Background: a robot vacuum's main brush turns at 1,390 rpm and throws dirt into a suction throat only 60 mm wide. This part is the body that carries the brush's sweeping rows.

Lengths are measured along the axis from the throat's middle.
- End plugs close it at 67 mm on one side and 65.5 mm on the other. Each has a square spigot, 14.09 mm across with 3.5 mm corners, 8.5 mm long, and a flange 24.4 mm in diameter.
- Two soft blades are moulded onto it, and two bought bristle strips are pushed in. The strips have pliant backs 3.08 mm wide.
- The rows reach a radius of 20 mm and must stand free of the core for most of that.
- Torque up to 0.12 N·m.
- Dirt from the full width should move toward the throat.
- 100,000 a year.

Dirt has to travel inward from more than twice the throat's width, so the rows cannot run straight. I lay each one as a shallow V whose ends lead its middle by 6 mm, which sweeps toward the centre.

The core is an ABS tube, 20 mm across and 132.5 mm long, with four channels at quarter turns. Each channel is 3 mm wide between walls 1.3 mm thick that stand 2.2 mm high. The bristle strip's back is 0.08 mm wider and so is gripped, and it bends to follow the V. The blades are moulded into the other two channels. The walls end flush with the plugs' flanges at 12.2 mm radius, leaving nearly 8 mm of free blade.

A 14 mm square bore takes the plugs, so torque passes by shape and not by friction. It tapers 0.55° from each end to the middle, for two core pins. Channels on four sides need four slides in the mould; a plain two-part mould could not release them.

The model, in build123d:

```python
"""Roller core. A tube with four V channels, for two blades and two bristle strips."""

from math import radians, tan
from build123d import *

SEAT_DRAFT = 0.55


def outline(*points):
    """A closed sketch. (x, y) is a corner, (x, y, r) a rounded one, and (x, y, "arc") lies on an arc between its neighbours."""
    with BuildSketch() as sketch:
        with BuildLine():
            for before, here, after in zip(points[-1:] + points[:-1], points, points[1:] + points[:1]):
                if here[2:] == ("arc",):
                    ThreePointArc(before[:2], here[:2], after[:2])
                elif after[2:] != ("arc",):
                    Line(here[:2], after[:2])
        make_face()
        for x, y, *r in points:
            if r and r != ["arc"]:
                fillet(sketch.vertices().sort_by_distance((x, y, 0))[0], r[0])
    face = sketch.face()
    return face if face.normal_at().Z > 0 else -face


def rect(x0, x1, y0, y1, r=0):
    x0, x1, y0, y1 = *sorted((x0, x1)), *sorted((y0, y1))
    return outline(*[(x, y, r) if r else (x, y) for x, y in ((x0, y0), (x1, y0), (x1, y1), (x0, y1))])


def disc(d):
    return Face(Wire.make_circle(d / 2))


def flared(lump, way, r):
    """A lump that stands on z = 0, with a fillet round its root."""
    base = Solid.extrude(disc(1000), (0, 0, -way))
    whole = base.fuse(lump).solids()[0]
    floor = whole.faces().filter_by(Plane.XY).filter_by_position(Axis.Z, -0.01, 0.01)[0]
    return whole.fillet(r, floor.inner_wires().edges()).cut(base).solids()[0]


def slab(sketch, z0, z1, draft=0, mode=Mode.ADD, at=(Location(),), root=0, end=0):
    """Extrudes a sketch from level z0 to z1, narrowing by the draft, once at each place. root and end are the radii of fillets at z0 and z1."""
    way = 1 if z1 > z0 else -1
    lump = extrude(sketch, abs(z1 - z0), (0, 0, way), mode=Mode.PRIVATE).solids()[0]
    if draft:
        lump = lump.draft(lump.faces().sort_by(Axis.Z)[1:-1], Plane.XY, way * draft)
    if end:
        lump = lump.fillet(end, lump.faces().sort_by(Axis.Z)[::way][-1].edges())
    if root:
        lump = flared(lump, way, root)
    add([place * Pos(0, 0, z0) * lump for place in at], mode=mode)


def posts(points, d, z0, z1, draft=0, mode=Mode.ADD, at=Location()):
    """Round bosses or cored holes, d across at level z0 and narrowing toward z1."""
    with Locations(*[at * Pos(*p, z0) * Rot(0 if z1 > z0 else 180, 0, 0) for p in points]):
        h, base = abs(z1 - z0), (Align.CENTER, Align.CENTER, Align.MIN)
        if draft:
            Cone(d / 2, d / 2 - h * tan(radians(draft)), h, align=base, mode=mode)
        else:
            Cylinder(d / 2, h, align=base, mode=mode)


def holes(points, d, z0, z1, draft=0, at=Location()):
    posts(points, d, z0, z1, draft, Mode.SUBTRACT, at)


O = [(0, 0)]
CUT = Mode.SUBTRACT
ALONG_X = Plane.YZ.location  # a sketch in (y, z), with its levels along +X
CORE_X, CORE_R, CORE_BORE, ROOT_R, ROOT_W, VEE = (-67.0, 65.5), 10.0, 14.0, 12.2, 3.0, 3.0


def square(across, r):
    """A square with round corners, which lie on the axes."""
    return Rot(0, 0, 45) * rect(-across / 2, across / 2, -across / 2, across / 2, r)


QUARTERS = [Rot(0, 0, 90 * k) for k in range(4)]


def vee_row(width, r, draft=0):
    """A wall that stands on the core along +X, out to radius r. It is a V whose ends lead, and so sweeps toward the throat."""
    line = [(VEE, CORE_X[0]), (-VEE, 0), (VEE, CORE_X[1])]
    with BuildPart() as row:
        slab(outline(*[(y + width / 2, z) for y, z in line], *[(y - width / 2, z) for y, z in line[::-1]]), CORE_R - 3, r + 1, draft, at=[ALONG_X])
        posts(O, 2 * r, CORE_X[0] - 1, CORE_X[1] + 1, mode=Mode.INTERSECT)
        holes(O, 2 * CORE_R, CORE_X[0] - 1, CORE_X[1] + 1)
    return row.part


with BuildPart() as channel:
    add(vee_row(ROOT_W + 2.6, ROOT_R))
    add(vee_row(ROOT_W, ROOT_R + 1), mode=CUT)
with BuildPart() as core:
    posts(O, 2 * CORE_R, *CORE_X)
    add([place * channel.part for place in QUARTERS])
    for x in CORE_X:
        slab(square(CORE_BORE, 3.5), x, sum(CORE_X) / 2, SEAT_DRAFT, CUT)

result = core.part
```
